A litter bin rolls on four nylon wheels when it is out of its sweeping robot. Each wheel hangs between two of these pieces, so eight per bin and 1,600 a year.

From the wheel's axle: the wheel is 50 mm in diameter and 24 mm wide, on an M8 bolt. A 26 mm sleeve on the bolt sets the two pieces apart. Straight above, at 32 mm, is the flat underside of a stainless channel, 54 mm wide overall with 46 mm flat between its bends. The pieces stand across the channel and stay on it for good.

The full bin weighs 78 kg and drops off small steps, which puts up to 400 N on each piece. Turning the bin adds 100 N sideways at the axle. Wet, sour litter drips here.

Welding to a stainless channel in wet litter settles the material: 304, passivated after welding. The shape is flat, so the laser cuts it complete, with its hole, from 3 mm sheet.

The lug tapers from 46 mm at the top to 22 mm at the bottom. The top fills the flat of the channel, for the longest weld that stays off the bends. The bottom ends 12 mm under the axle, well inside the wheel's 25 mm radius, so the lug clears the floor by 13 mm. Its lower corners are rounded to 8 mm, to be safe for hands.

The 8.4 mm hole takes the M8 bolt, which clamps both lugs on the sleeve. At 400 N the hole's edge sees 400 / (8 × 3) = 17 MPa. Even as a lone cantilever, 100 N sideways gives 100 × 32 / 69 mm³ = 46 MPa at the weld.

The part in build123d (millimetres):

```python
"""Bin lug. Two carry each of the bin's wheels, and reach across its rib; +x points up."""

from build123d import *

BIN_T = 2
BIN_Z = (92, 457)
BIN_WHEEL_Z = 45
BIN_LUG_T = 3
BIN_RIB = (54, 15)  # a channel under the floor over each pair of wheels


def holes(diameter, places):
    """Round holes in the sketch that is being drawn."""
    with Locations(*places):
        Circle(diameter / 2, mode=Mode.SUBTRACT)


with BuildPart() as lug:
    with BuildSketch():
        Polygon((-12, -11), (rise := BIN_Z[0] - BIN_RIB[1] - BIN_WHEEL_Z, -(half := BIN_RIB[0] / 2 - 2 * BIN_T)), (rise, half), (-12, 11), align=None)
        fillet(vertices().group_by(Axis.X)[0], 8)
        holes(8.4, [(0, 0)])
    extrude(amount=BIN_LUG_T)

result = lug.part
```
